Where a robot's cable harness enters the elbow, something must take its pull before it reaches the rubber bush. This bracket holds the clip that does so. Datum: the harness axis at the housing's flat wall.

- Wall threads: two M6, 41 mm behind the axis, one 11 mm above it and one 15 mm below.
- Harness clip, 15 mm wide: its M6 hole lies 30 mm above the axis and 22 mm out from the wall; its seat is 20.7 mm behind the axis.
- A second clip, for a welding lead, shares the lower wall screw.
- The bush has a flange 44 mm across and 3 mm high.
- Pull along the harness: 100 N, reversing with every arm movement.
- 400 a year, in welding dust.

The clip's seat stands square to the wall, so one bend does the job: S235 sheet, 3 mm, laser cut, folded and zinc plated.

The foot lies on the wall under both M6 screws. The other leg stands out 32 mm. It is 44 mm high at the bend, and a 20 mm wide ear carries the clip's hole above that, so there is no metal where none is needed.

The pull acts about 22 mm from the middle of the sheet: 100 N × 22 mm = 2.2 N m. Over the leg's 66 mm³ this gives 34 MPa. It also twists the ear, with 2,200 / 54 = 41 MPa in shear. The foot carries the most: an outward pull acts 41 mm from the line of its screws, and 4,100 N mm over the 46 mm³ left between the holes gives 89 MPa. When the pull reverses, the foot bears on the wall and this stress drops. All three are low enough for a load that reverses all day, as S235 endures about 160 MPa in reversed bending.

The leg's face is only 20.7 mm from the harness axis, while the bush's flange has a radius of 22 mm. The bend's outer radius of 7.5 mm curves away from the wall just there and lets the flange pass.

The part in build123d (millimetres):

```python
"""Harness angle. The harness axis meets the wall at x = 98, y = -38, z = 128; -x is behind it, +z above it, and -y out from the wall."""

import math
from collections import namedtuple
from build123d import *

LEAD_IN = 0.5
PITCH = {3: 0.5, 4: 0.7, 5: 0.8, 6: 1, 8: 1.25, 10: 1.5, 12: 1.75, 16: 2}
TAP_DRILL = {3: 2.5, 4: 3.3, 5: 4.2, 6: 5, 8: 6.8, 10: 8.5, 12: 10.2, 16: 14}
CLEAR = {3: 3.4, 4: 4.5, 5: 5.5, 6: 6.6, 8: 9, 10: 11, 12: 13.5, 16: 18}
Holes = namedtuple("Holes", "plane spots d depth kind")


def up(z, x=0, y=0):
    return Plane((x, y, z), (1, 0, 0), (0, 0, 1))


def right(y, x=0, z=0):
    """A face that looks to -y; its spots are (x, z)."""
    return Plane((x, y, z), (1, 0, 0), (0, -1, 0))


def ahead(x, y=0, z=0):
    """A face that looks to +x; its spots are (y, z)."""
    return Plane((x, y, z), (0, 1, 0), (1, 0, 0))


def places(holes, lift=0):
    return [holes.plane.location * Pos(u, v, lift) for u, v in holes.spots]


def tapped(plane, spots, m, depth, through=False):
    return Holes(plane, spots, m, depth, "tap through" if through else "tap")


def drilled(plane, spots, d, depth):
    return Holes(plane, spots, d, depth, "drill")


def recess(plane, d, depth):
    return Holes(plane, [(0, 0)], d, depth, "flat")


def revolved(profile):
    """A round body about z from its (radius, z) outline; a third number breaks that corner."""
    with BuildPart() as body:
        with BuildSketch(Plane.XZ):
            Polygon(*broken(profile), align=None)
        revolve(axis=Axis.Z)
    return body.part


def broken(profile):
    """An outline with the chamfers of its corners worked in."""
    out = []
    for k, corner in enumerate(profile):
        if len(corner) == 2:
            out.append(corner)
            continue
        at = Vector(*corner[:2])
        for other in (profile[k - 1], profile[(k + 1) % len(profile)]):
            point = at + (Vector(*other[:2]) - at).normalized() * corner[2]
            out.append((point.X, point.Y))
    return out


def bore(*sets):
    """Cuts sets of holes into the part that is being built."""
    for holes in sets:
        r, depth = holes.d / 2, holes.depth
        if holes.kind == "tap":
            core, floor = TAP_DRILL[holes.d] / 2, depth + 2 * PITCH[holes.d]
            section = [(0, 0), (r, 0), (r, -depth), (core, -depth), (core, -floor), (0, -floor - core * math.tan(math.radians(20)))]
        elif holes.kind.startswith("blind"):
            section = [(0, 0), (r, 0), (r, -depth), (0, -depth - r / math.tan(math.radians(59)))]
        elif holes.kind == "seat":
            section = [(0, 0), (r + LEAD_IN, 0), (r, -LEAD_IN), (r, -depth), (0, -depth)]
        else:
            section = [(0, 0), (r, 0), (r, -depth), (0, -depth)]
        cutter = revolved(section)
        with Locations(*places(holes)):
            add(cutter, mode=Mode.SUBTRACT)


def block(x0, x1, y0, y1, z0, z1, mode=Mode.ADD):
    with Locations((min(x0, x1), min(y0, y1), min(z0, z1))):
        Box(abs(x1 - x0), abs(y1 - y0), abs(z1 - z0), align=Align.MIN, mode=mode)


def fold(plane, path, t, depth):
    """Sheet t thick along path, its middle line, bent at an inside radius of t (1.5 t from 3 mm) and depth wide."""
    with BuildSketch(plane) as section:
        with BuildLine():
            FilletPolyline(*path, radius=(t if t < 3 else 1.5 * t) + t / 2)
        trace(line_width=t)
    extrude(section.sketch, depth, dir=plane.z_dir)


HARNESS_D = 34
CLIP_T = 3.5
CLIP_TAB = 30


def clip_height(d):
    return d / 2 + CLIP_T + 0.2


NECK_Y = (-38, 42, 70)
HARNESS_INLET = recess(right(NECK_Y[0], 98, 128), 38, 14)
HARNESS_ANGLE_T = 3
HARNESS_ANGLE_Z = (104, 148)
ELBOW_CLIP_Y = -60
ELBOW_CLIP_FACE = ahead(HARNESS_INLET.plane.origin.X - clip_height(HARNESS_D), ELBOW_CLIP_Y, HARNESS_INLET.plane.origin.Z + CLIP_TAB)
HARNESS_ANGLE_TAPS = tapped(right(NECK_Y[0]), [(57, 113), (57, 139)], 6, 14, True)
HARNESS_ANGLE_HOLES = (drilled(HARNESS_ANGLE_TAPS.plane.offset(HARNESS_ANGLE_T), HARNESS_ANGLE_TAPS.spots, CLEAR[6], HARNESS_ANGLE_T), drilled(ELBOW_CLIP_FACE, [(0, 0)], CLEAR[6], HARNESS_ANGLE_T))

t, (x, y, z), (z0, z1) = HARNESS_ANGLE_T, ELBOW_CLIP_FACE.origin, HARNESS_ANGLE_Z
with BuildPart() as part:
    fold(up(z0), [(46, NECK_Y[0] - t / 2), (x - t / 2, NECK_Y[0] - t / 2), (x - t / 2, y - 10)], t, z1 - z0)
    block(x - t, x, y - 10, y + 10, z1, z + 9)
    bore(*HARNESS_ANGLE_HOLES)

result = part.part
```
